The frame carries everything on a palm-sized camera drone and is its landing gear; 100,000 are needed a year. In mm from the floor under its centre, nose toward −y: four 6 x 15 motors stand at (±23.1, ±23.1) from z 1.7, leads below, each turning a 15.2 radius propeller above z 19.3 whose tips need shrouding up to z 21.4, within radius 18.6; a circuit board lies at z 19.4, with 1.4 screws at (0, −17.75) and (0, 11.2) and 1.2 locating holes at (±9.1, 0). The canopy is screwed on at (±17.75, 0, 20.6), with 1.5 side slots at x ±20, z 17.8, and passes on 10 N downward or 20 N rearward at z 31.8; from behind, a 17 x 7 x 27 battery that may swell a tenth slides to y −13 at z 6.2, under a 4 x 5 sponge strip, 17 long, topped at z 17.

So many neighbours at so many heights suit one injection moulding, and 100,000 a year pays for the mould. PP is light and bends before it cracks. Everything draws along the rotor axes: the battery's straps and roof plates alternate, so neither needs a slide.

Each duct is 0.8 mm thick, with a 15.9 mm bore radius that leaves the blade tips 0.8 mm or more, and flares to 18.4 mm. Three struts, 1.1 mm thick, carry each motor pod. The pod's lower loop is the foot, and its windows let the leads out. The can is gripped at the foot of the bore and on four crush ribs above, 0.06 mm tight, so draft doesn't let it rock.

The battery room is 7.8 mm high, for a cell swollen to 7.7 mm. A 3.7 mm channel pinches the sponge strip. Screw bosses have 1.1 mm pilots, two pins locate the board, and 1.2 mm pegs enter the canopy's slots.

The part in FreeCAD (millimetres):

```python
"""Frame."""

import math

import FreeCAD as App
import Part
from FreeCAD import Vector

ARM = 23.1  # each rotor axis from both centre planes
MOUNT = 17.75  # ear screws and nose screw from the centre: the 25 mm whoop square, turned 45 degrees
DRAFT = 0.5
WALL, RIB = 0.8, 1.0  # ducts and pods, ribs and cradle: thick enough to fill
DECK = 15.0  # underside of ducts, struts and bridges
DUCT_BORE_R, LIP_R, LIP_LAND = 15.9, 18.4, 0.7
FLARE_Z, LIP_Z, DUCT_TOP = 19.3, 22.0, 22.5
WEB_FOOT_R = 18.6  # the webs that fill the room under a lip run out to here
STRUT_W, STRUT_H, INNER_STRUT_W, STRUT_BLEND, STRUT_ANGLES = 1.9, 1.1, 2.3, 0.8, (0, 120, 240)
INNER_STRUT_ANGLE = STRUT_ANGLES[-1]
GUSSET = 1.6
CLIP_AT, CLIP_WINDOW, CLIP_SHIFT, CLIP_GAP = 7.6, 1.8, 0.55, 0.9
POD_R, POD_TOP, POD_WINDOW_TOP, POD_STRAP_W, FOOT_R = 3.85, 17.1, 9.6, 4.0, 2.5
SEAT_D, SEAT_DRAFT, SEAT_Z, LEDGE_R = 5.94, 0.6, 1.7, 2.0  # at its foot it grips a 6 mm coreless motor
GRIP_D, CRUSH_RIB_W, CRUSH_RIB_ANGLES = 5.94, 0.5, (12, 78, 192, 258)  # four crush ribs grip the can, 0.06 tight on a straight land and up to 0.13 below it
CRUSH_LAND, CRUSH_LEAD_IN = 2.5, 20  # the last in degrees
BRIDGE_X, BRIDGE_W, BRIDGE_H = 15.5, 3.6, 2.9  # side bridges
NOSE_BRIDGE_L, TAIL_BAR_Y, TAIL_BAR_H = 16.0, 24.3, 1.8
BOSS_D, PILOT_D, PILOT_DEPTH, EAR_BOSS_TOP = 2.9, 1.1, 3.7, 20.6  # for 1.4 mm screws
PEG_D, PEG_Z, PEG_END = 1.2, 17.8, 22.2
CRADLE_W, CRADLE_FRONT, CRADLE_BACK, CRADLE_WALL_Z = 19.4, -14.0, 14.0, 9.2
STRAP_Y, STRAP_W, STRAP_Z, STRAP_CORNER = 4.9, 3.5, 5.2, 1.0
STRAP_TOP = STRAP_Z + RIB  # 7.8 under the roof: room for a cell that has swollen by a tenth
RAMP_W, RAMP_DEPTH, RAMP_ANGLE = 15.8, 0.6, 30  # lead-ins for the cell on straps and roof
ROOF_FRONT, ROOF_BACK, APRON_W, TONGUE_W = -10.2, 8.6, 10.0, 4.6  # the cradle's roof, tied to the front wall, and the tongue under the rear boss
FINGER_Y, FINGER_Z, FINGER_SLOPE = 7.5, 12.6, 60  # the side walls are cut back, so that two fingers pinch the cell's head
CROSS_RIB_Y, CROSS_RIB_TOP, SPINE_W = 7.9, 17.6, 1.4
CHANNEL_W, CHANNEL_L, CHANNEL_Z = 3.7, 16.8, 17.0  # a channel in the roof between the straps grips the cell pad
SHUT_OFF = 3  # degrees
BOARD_Z, BOARD_T = 19.4, 0.8
BOARD_TOP = BOARD_Z + BOARD_T
BOARD_SCREWS = [(0, -MOUNT), (0, 11.2)]
BOARD_PILOTS = [(-9.1, 0), (9.1, 0)]
POST_D = 1.9
POST_PIN_D = 1.0
CELL_Y = CRADLE_FRONT + RIB
AXIS = (Vector(0, 0, 0), Vector(0, 0, 1))


def tan(degrees):
    return math.tan(math.radians(degrees))


def turned(*points):
    """A solid of revolution through (radius, height) corners."""
    corners = [Vector(r, 0, z) for r, z in points]
    return Part.Face(Part.makePolygon(corners + corners[:1])).revolve(*AXIS, 360)


def slab(corners, half):
    """A plate through corners in one plane, that goes by the vector half to each side of it."""
    face = Part.Face(Part.makePolygon([c - half for c in corners + corners[:1]]))
    return face.extrude(half * 2)


def tangent_arc(start, end, tangent):
    """An arc from start to end that sets out along tangent."""
    chord = end - start
    way = Vector(tangent).normalize() + Vector(chord).normalize()
    middle = start + way * (chord.Length ** 2 / 2 / way.dot(chord))
    return Part.Arc(start, middle, end).toShape()


def drafted(x, y, width, length, z0, z1, lean_x=DRAFT, lean_y=DRAFT):
    """A block centred on x, y that has its size at z0 and narrows toward z1."""
    height, way = abs(z1 - z0), math.copysign(1, z1 - z0)
    half_x, half_y = width / 2, length / 2
    end_x, end_y = half_x - height * tan(lean_x), half_y - height * tan(lean_y)
    block = Part.makeWedge(-half_x, 0, -half_y, -end_y, -end_x, half_x, height, half_y, end_y, end_x)
    block.Placement = App.Placement(Vector(x, y, z0), App.Rotation(Vector(1, 0, 0), 90 * way))
    return block


def four(shape, place=Vector(0, 0, 0)):
    """A shape of the rear left quarter, moved to its place, and its mirror images in the other three."""
    centre = place * -1  # mirror() counts a shape's placement twice, so the move comes last
    pair = [shape, shape.mirror(centre, Vector(1, 0, 0))]
    quarters = pair + [s.mirror(centre, Vector(0, 1, 0)) for s in pair]
    return [s.translated(place) for s in quarters]


def low_sides(block):
    """The two edges along Y at the foot of a block."""
    foot = block.BoundBox.ZMin + 0.01
    return [e for e in block.Edges if e.CenterOfMass.z < foot and abs(e.CenterOfMass.x) > 1]


MID_WALL = [(DUCT_BORE_R + 0.3, DECK), (DUCT_BORE_R + 0.45, FLARE_Z), (16.75, 20.8), (17.7, LIP_Z)]  # inside the duct's wall
ON_ROTOR = Vector(ARM, ARM, 0)
CLIP_PLACE = (App.Placement(Vector(0, 0, 0), App.Rotation(Vector(0, 0, 1), INNER_STRUT_ANGLE))
              * App.Placement(Vector(CLIP_AT, CLIP_SHIFT, 0), App.Rotation())).toMatrix()
CRADLE_ROOM_W = CRADLE_W - 2 * WALL
BOSSES = [(side * MOUNT, 0, EAR_BOSS_TOP) for side in (-1, 1)] + [(x, y, BOARD_Z) for x, y in BOARD_SCREWS]


def airway():
    """The room in a duct, out to the middle of its wall."""
    return turned((0, DECK), *MID_WALL, (0, LIP_Z))


def under_lip():
    """The ring of room that a duct's lip overhangs."""
    return turned(*MID_WALL, (LIP_R, LIP_Z), (WEB_FOOT_R, DECK))


def motor_seat():
    """The pod's bore, with lead-in, crush ribs, the ledge for the motor and the trough for its leads."""
    r, crest = SEAT_D / 2, GRIP_D / 2
    mouth = r + (POD_TOP - SEAT_Z) * tan(SEAT_DRAFT)
    land_top = POD_TOP - (mouth + 0.2 - crest) / tan(CRUSH_LEAD_IN)
    land_foot = land_top - CRUSH_LAND
    corners = [(POD_R, 0), (POD_R, POD_TOP), (mouth + 0.2, POD_TOP), (crest, land_top), (crest, land_foot), (crest - land_foot * tan(DRAFT), 0)]
    rib = slab([Vector(x, 0, z) for x, z in corners], Vector(0, CRUSH_RIB_W, 0))
    rib = rib.common(drafted(0, 0, 3 * POD_R, CRUSH_RIB_W, POD_TOP, 0, 0, -SEAT_DRAFT))
    part = turned((0, WALL), (LEDGE_R - 0.7, WALL), (LEDGE_R, SEAT_Z - 0.65), (LEDGE_R + 0.05, SEAT_Z), (r - 0.25, SEAT_Z), (r, SEAT_Z + 0.25),
                  (mouth, POD_TOP - 0.3), (mouth + 0.15, POD_TOP), (0, POD_TOP))
    part = part.rotated(*AXIS, 45)  # the seam faces a window of the pod
    return part.cut([rib.rotated(*AXIS, angle) for angle in CRUSH_RIB_ANGLES])


def clip_pin():
    """The window in the inner strut through which the wire hook is moulded."""
    return drafted(0, 0, CLIP_WINDOW, CLIP_WINDOW, DECK + STRUT_H, DECK - CLIP_GAP, SHUT_OFF, DRAFT).transformed(CLIP_PLACE)


def strap_room(y, below=0.0):
    """The gap in the cradle's roof over a strap, down to the strap or so far below its top."""
    return drafted(0, y, CRADLE_ROOM_W - 2 * below * tan(DRAFT), STRAP_W - 2 * below * tan(SHUT_OFF), STRAP_TOP - below, BOARD_Z, -DRAFT, -SHUT_OFF)


def pad_room(more=0.0):
    """The room in the cell pad's channel, or that and so much of its walls."""
    return drafted(0, 0, CHANNEL_L + 2 * more, CHANNEL_W + 2 * more, DECK - RIB, CHANNEL_Z + more, 1, 1)


def ramp(y, z, way):
    """The wedge that makes a lead-in of an edge that faces the tail; way is 1 under a roof, -1 on a floor."""
    run = RAMP_DEPTH / tan(RAMP_ANGLE)
    return slab([Vector(0, y - run, z), Vector(0, y, z), Vector(0, y, z + way * RAMP_DEPTH)], Vector(RAMP_W / 2, 0, 0))


def pod():
    """Motor pod: a ring with a loop under it that is also the foot."""
    low_r = POD_R - DECK * tan(DRAFT)
    reach = FOOT_R * tan(45 - DRAFT / 2)  # from the corner to both ends of its round
    lean = math.radians(DRAFT)
    foot = Vector(low_r - reach, 0, 0)
    side = Vector(low_r + reach * math.sin(lean), 0, reach * math.cos(lean))
    profile = Part.Wire([
        tangent_arc(foot, side, Vector(1, 0, 0)),
        Part.makePolygon([side, Vector(POD_R, 0, DECK), Vector(POD_R - 0.03, 0, POD_TOP), Vector(0, 0, POD_TOP), Vector(0, 0, 0), foot]),
    ])
    part = Part.Face(profile).revolve(*AXIS, 360)
    # Two windows that face along the frame's diagonal
    for side in (-1, 1):
        window = drafted(side * (POD_STRAP_W / 2 + POD_R), 0, 2 * POD_R, 4 * POD_R, POD_WINDOW_TOP, -1, -DRAFT, 0)
        part = part.cut(window.rotated(*AXIS, 45))
    return part


def duct():
    """The rear left duct about its own axis, with struts, wire clip and pod."""
    # Ring with a flared lip
    rise = Vector((FLARE_Z - DECK) * tan(1), 0, FLARE_Z - DECK)
    inner, outer = Vector(DUCT_BORE_R, 0, DECK), Vector(DUCT_BORE_R + WALL, 0, DECK)
    lip = [Vector(LIP_R, 0, LIP_Z), Vector(LIP_R - 0.02, 0, DUCT_TOP - 0.15), Vector(LIP_R - 0.17, 0, DUCT_TOP), Vector(LIP_R - LIP_LAND, 0, DUCT_TOP)]
    profile = Part.Wire([
        Part.makePolygon([inner + rise, inner, outer, outer + rise]),
        tangent_arc(outer + rise, lip[0], rise),
        Part.makePolygon(lip),
        tangent_arc(inner + rise, lip[-1], rise),
    ])
    ring = Part.Face(profile).revolve(*AXIS, 360).rotated(*AXIS, 249)  # the seam lies under a web of the side bridge
    # Three struts that blend into ring and pod; the outer two have gussets
    base = Vector(0, 0, DECK)
    struts = Part.makeCylinder(DUCT_BORE_R + WALL / 2, STRUT_H, base).cut(Part.makeCylinder(DUCT_BORE_R + 0.15, STRUT_H, base))
    bars = [Part.makeCylinder(POD_R - 0.15, STRUT_H, base)]
    for angle in STRUT_ANGLES:
        width = INNER_STRUT_W if angle == INNER_STRUT_ANGLE else STRUT_W
        bars.append(Part.makeBox(DUCT_BORE_R + 0.2, width, STRUT_H, Vector(0, -width / 2, DECK)).rotated(*AXIS, angle))
    struts = struts.fuse(bars).removeSplitter()
    corners = [e for e in struts.Edges
               if abs(e.CenterOfMass.z - DECK - STRUT_H / 2) < 0.01 and math.hypot(e.CenterOfMass.x, e.CenterOfMass.y) < DUCT_BORE_R + 0.2]
    struts = struts.makeFillet(STRUT_BLEND, corners)
    gusset = slab([Vector(POD_R - 0.3, 0, DECK), Vector(POD_R - 0.3, 0, DECK - GUSSET - 0.3), Vector(POD_R + GUSSET, 0, DECK)], Vector(0, WALL / 2, 0))
    part = ring.fuse(struts)
    part = part.fuse([gusset.rotated(*AXIS, angle) for angle in STRUT_ANGLES[:-1]])
    part = part.fuse(pod()).removeSplitter()
    part = part.cut(motor_seat())
    # Hook for the motor leads, under a window in the inner strut
    rail = CLIP_WINDOW / 2 + WALL
    hook_w = CLIP_WINDOW - 2 * (STRUT_H + CLIP_GAP) * tan(SHUT_OFF)
    hook = [
        drafted(0, rail / 2, 2 * rail, rail, DECK, DECK + STRUT_H, 3, 3),
        drafted(0, (rail - 0.85) / 2, hook_w, rail + 0.85, DECK - CLIP_GAP, DECK - CLIP_GAP - WALL, 3, 3),
        drafted(0, rail - 0.4, hook_w, 0.8, DECK - CLIP_GAP, DECK, 0, 0),
    ]
    part = part.fuse([s.transformed(CLIP_PLACE) for s in hook])
    return part.cut(clip_pin()).removeSplitter()


def frame_quarter():
    """Ribs of the rear left quarter that end on the duct; under its lip they rise as webs."""
    rib_xs = [BRIDGE_X + side * (BRIDGE_W - RIB) / 2 for side in (-1, 1)]
    webs = [drafted(x, 6, RIB, 12, DECK, LIP_Z, -DRAFT, 0) for x in rib_xs]
    webs.append(drafted((CRADLE_W - RIB - 0.05) / 2, ARM / 2, RIB + 0.05, ARM - 12, DECK, LIP_Z, -DRAFT, 0))
    room = under_lip().translated(ON_ROTOR)
    # Side bridge: a channel with a window at its end
    part = Part.makeBox(BRIDGE_W - RIB, 4.2, RIB, Vector(BRIDGE_X - (BRIDGE_W - RIB) / 2, 0, DECK))
    part = part.fuse([drafted(x, 6, RIB, 12, DECK, DECK + BRIDGE_H, 0, 0) for x in rib_xs])
    part = part.cut(airway().translated(ON_ROTOR))
    return part.fuse([web.common(room) for web in webs]).removeSplitter()


def cradle():
    """Battery cradle: roof plates and straps alternate, so that it draws without slides."""
    middle, length, tongue_end = (CRADLE_FRONT + CRADLE_BACK) / 2, CRADLE_BACK - CRADLE_FRONT, BOARD_SCREWS[1][1] + 2
    part = drafted(0, middle, CRADLE_W, length, DECK, CRADLE_WALL_Z)
    wall_foot = CRADLE_W - 2 * (DECK - CRADLE_WALL_Z) * tan(DRAFT)
    part = part.cut(drafted(0, middle + RIB + 1, CRADLE_ROOM_W - 0.1, length + 2, DECK - RIB, CRADLE_WALL_Z, -DRAFT, -DRAFT))
    # The front wall stops the cell flat; its lower edge is rounded toward the pouch
    edges = [e for e in part.Edges if abs(e.CenterOfMass.z - CRADLE_WALL_Z) < 0.01 and abs(e.CenterOfMass.y - CELL_Y) < 0.1]
    part = part.makeFillet(RIB / 2, edges)
    # The roof stops short of the ducts' lips
    under = DECK - RIB
    gaps = Part.makeBox(CRADLE_ROOM_W - 0.1, length - RIB, RIB, Vector(-(CRADLE_ROOM_W - 0.1) / 2, CELL_Y, under))
    roof = Part.makeBox(CRADLE_W, ROOF_BACK - ROOF_FRONT, RIB, Vector(-CRADLE_W / 2, ROOF_FRONT, under))
    apron = Part.makeBox(APRON_W, ROOF_FRONT - CRADLE_FRONT, RIB, Vector(-APRON_W / 2, CRADLE_FRONT, under))
    tongue = Part.makeBox(TONGUE_W, 2 * TONGUE_W, RIB, Vector(-TONGUE_W / 2, tongue_end - 2 * TONGUE_W, under))
    tongue = tongue.makeFillet(1, [e for e in tongue.Edges if abs(e.CenterOfMass.z - under - RIB / 2) < 0.01])
    part = part.cut(gaps.cut([roof, apron, tongue]))
    part = part.cut(ramp(tongue_end, DECK - RIB, 1))
    # Channel for the cell pad
    part = part.fuse(drafted(0, 0, CRADLE_W, 2 * STRAP_Y - STRAP_W - 2 * (DECK - STRAP_TOP) * tan(SHUT_OFF), DECK, CHANNEL_Z + WALL, DRAFT, SHUT_OFF))
    part = part.cut(pad_room())
    # Two straps with round corners and a ramp
    for y in (-STRAP_Y, STRAP_Y):
        strap = drafted(0, y, wall_foot, STRAP_W + 2 * (CRADLE_WALL_Z - STRAP_TOP) * tan(SHUT_OFF), CRADLE_WALL_Z, STRAP_Z, DRAFT, SHUT_OFF)
        room = strap_room(y)
        part = part.fuse(strap.makeFillet(STRAP_CORNER, low_sides(strap)))
        part = part.cut(room.makeFillet(WALL / 2, low_sides(room)))
        part = part.cut(ramp(y + STRAP_W / 2, STRAP_TOP, -1))
    # Finger room beside the cell's head
    knee = FINGER_Y + (FINGER_Z - CRADLE_WALL_Z) / tan(FINGER_SLOPE)
    corners = [(FINGER_Y, CRADLE_WALL_Z), (CRADLE_BACK, CRADLE_WALL_Z), (CRADLE_BACK, FINGER_Z), (knee, FINGER_Z)]
    fingers = slab([Vector(0, y, z) for y, z in corners], Vector(CRADLE_W, 0, 0))
    edges = [e for e in fingers.Edges if abs(e.CenterOfMass.y - knee) < 0.01 and abs(e.CenterOfMass.z - FINGER_Z) < 0.01]
    part = part.cut(fingers.makeFillet(2, edges))
    # Cross rib and spine that carry the board's rear boss
    spine = BOARD_SCREWS[1][1] - CROSS_RIB_Y
    part = part.fuse(drafted(0, CROSS_RIB_Y, CRADLE_W, RIB, DECK, CROSS_RIB_TOP))
    part = part.fuse(drafted(0, CROSS_RIB_Y + spine / 2, SPINE_W, spine, DECK, CROSS_RIB_TOP, 1, 0))
    return part.removeSplitter()


def pilot_hole(top):
    """Pilot hole with its lead-in, for a 1.4 mm thread-forming screw."""
    r, lean = PILOT_D / 2, PILOT_DEPTH / 2 * tan(SEAT_DRAFT)
    return turned((0, top), (r + 0.2, top), (r + lean, top - 0.3), (r - lean, top - PILOT_DEPTH), (0, top - PILOT_DEPTH))


def nose_webs():
    """The webs by which the nose bridge and the cradle's front wall rise under the front left lip."""
    part = drafted(NOSE_BRIDGE_L / 4, -MOUNT, NOSE_BRIDGE_L / 2, RIB, DECK, LIP_Z, 0, -DRAFT)
    part = part.fuse(drafted(CRADLE_W / 4, CRADLE_FRONT + RIB / 2, CRADLE_W / 2 - RIB, RIB, DECK, LIP_Z, 0, -DRAFT))
    return part.common(under_lip().translated(Vector(ARM, -ARM, 0)))


def make_frame():
    # Nose bridge and tail bar between the ducts
    part = drafted(0, -MOUNT, NOSE_BRIDGE_L, RIB, DECK, BOARD_Z - 0.6, 0, DRAFT)
    part = part.fuse(drafted(0, TAIL_BAR_Y, NOSE_BRIDGE_L, RIB, LIP_Z - TAIL_BAR_H, LIP_Z, 0, -DRAFT))
    part = part.cut(four(airway(), ON_ROTOR))
    webs = nose_webs()
    part = part.fuse([webs, webs.mirror(Vector(0, 0, 0), Vector(1, 0, 0))])
    part = part.fuse(cradle())
    part = part.fuse(four(frame_quarter()))
    part = part.fuse(four(duct(), ON_ROTOR))
    # Each side: a tie from the cradle to the bridge, and the peg that locates the canopy
    for side in (-1, 1):
        inner = CRADLE_W / 2 - WALL / 2
        part = part.fuse(drafted(side * (inner + MOUNT) / 2, 0, MOUNT - inner, RIB, DECK, DECK + STRUT_H, 0, DRAFT))
        part = part.fuse(Part.makeCylinder(PEG_D / 2, PEG_END - MOUNT, Vector(side * MOUNT, 0, PEG_Z), Vector(side, 0, 0)))
    # Posts that carry the board's sides and locate it
    post, pin = POST_D / 2, POST_PIN_D / 2
    pilot = turned((0, DECK), (post, DECK), (post - 0.05, BOARD_Z), (pin, BOARD_Z), (pin, BOARD_TOP), (pin - 0.2, BOARD_TOP + 0.3), (0, BOARD_TOP + 0.3))
    part = part.fuse([pilot.translated(Vector(x, y, 0)) for x, y in BOARD_PILOTS])
    # Screw bosses for the canopy's ears and the board
    for x, y, top in BOSSES:
        part = part.fuse(Part.makeCone(BOSS_D / 2, BOSS_D / 2 - (top - DECK) * tan(DRAFT), top - DECK, Vector(x, y, DECK)))
        part = part.cut(pilot_hole(top).translated(Vector(x, y, 0)))
    return part.removeSplitter()


result = make_frame()
Part.show(result)
```
